Mounting panel for a 48 V chassis's electrics, in a closed box. Datum: panel centre; x left, y rearward. Sizes in mm.

- Units, with screw holes from their centres:
  - Two controllers at (±165, 4): (±40, ±83)
  - Two fuses at (±55, −97): (±46, 0)
  - Charge fuse at (248, 49): (0, ±28)
  - Minus bar at (165, −101): (±42, 0)
  - Contactor at (48, −36): (±36, 0)
  - Receiver at (−56, −36): (±34, 0)
- These have 4 mm thick feet with 4.5 mm holes.
- Circuit board at (0, 59), on M3 standoffs with 6 mm studs at (±69, ±44).
- Below: a 1.9 mm steel floor on bearers with M6 threads at (±240, −96) and (±240, −26).
- The units' feet reach x 258 and y −114; the board reaches y 109.
- Room: x ±273, y −127 to 117, entered from above.
- Vibration, some damp. 100 a year.

Everything should be screwed on from above, on the bench, before the panel goes into the box. So the panel itself holds the threads and needs no nuts beneath.

At 6.35 mm thickness, an M4 × 10 screw through a 4 mm foot has 6 mm of thread, and the standoffs' 6 mm studs don't reach the floor. In steel this plate would weigh 6.1 kg. In 6061 aluminium it weighs 2.1 kg and needs no paint.

The outline is 530 × 230 mm, cut by laser with 8 mm corners. It holds all the units' feet and passes the box's opening with 8 mm to spare at each side and 2 mm at the rear.

Twenty M4 holes take the units and four M3 holes the standoffs, all drilled and tapped. Four 7 mm holes let M6 bolts pass to the bearers. The bolts clamp panel and floor together.

CAD program (build123d, mm):

```python
"""Electrics panel. Its centre, the brief's datum, is at x = 0, y = 371 here; its underside lies on z = 0."""

from build123d import *

PANEL_T = 6.35
BEARER_X = 240
M6_CLEAR = 7
PANEL_W, PANEL_FRONT, PANEL_REAR, PANEL_BOLT_Y = 530, 256, 486, [275, 345]
CONTROLLER_AT = [(165, 375), (-165, 375)]
CONTROLLER_HOLES = [(x, y) for x in (-40, 40) for y in (-83, 83)]
FUSE_AT = [(55, 274), (-55, 274)]
FUSE_HOLES = [(-46, 0), (46, 0)]
CHARGE_FUSE_AT = (248, 420)
CHARGE_FUSE_HOLES = [(0, -28), (0, 28)]
POST_AT = (165, 270)
POST_HOLES = [(-42, 0), (42, 0)]
CONTACTOR_AT = (48, 335)
CONTACTOR_HOLES = [(-36, 0), (36, 0)]
RECEIVER_AT = (-56, 335)
RECEIVER_HOLES = [(-34, 0), (34, 0)]
PANEL_SCREWS = [(x + u, y + v) for (x, y), holes in [*[(at, CONTROLLER_HOLES) for at in CONTROLLER_AT], *[(at, FUSE_HOLES) for at in FUSE_AT], (CHARGE_FUSE_AT, CHARGE_FUSE_HOLES), (POST_AT, POST_HOLES), (CONTACTOR_AT, CONTACTOR_HOLES), (RECEIVER_AT, RECEIVER_HOLES)] for u, v in holes]
BOARD_AT = (0, 430)
BOARD_HOLES = [(x, y) for x in (-69, 69) for y in (-44, 44)]
CUT = Mode.SUBTRACT


def drum(d, z0, z1, mode=Mode.ADD, at=((0, 0),)):
    """Cylinders along z, from z0 to z1."""
    with Locations(*[(x, y, (z0 + z1) / 2) for x, y in at]):
        Cylinder(d / 2, abs(z1 - z0), mode=mode)


PANEL_BOLTS = [(s * BEARER_X, y) for s in (1, -1) for y in PANEL_BOLT_Y]
STANDOFFS = [(BOARD_AT[0] + x, BOARD_AT[1] + y) for x, y in BOARD_HOLES]

with BuildPart() as part:
    with BuildSketch():
        with Locations((0, (PANEL_FRONT + PANEL_REAR) / 2)):
            RectangleRounded(PANEL_W, PANEL_REAR - PANEL_FRONT, 8)
    extrude(amount=PANEL_T)
    drum(M6_CLEAR, 0, PANEL_T, CUT, PANEL_BOLTS)
    drum(4, 0, PANEL_T, CUT, PANEL_SCREWS)  # M4
    drum(3, 0, PANEL_T, CUT, STANDOFFS)  # M3

result = part.part
```
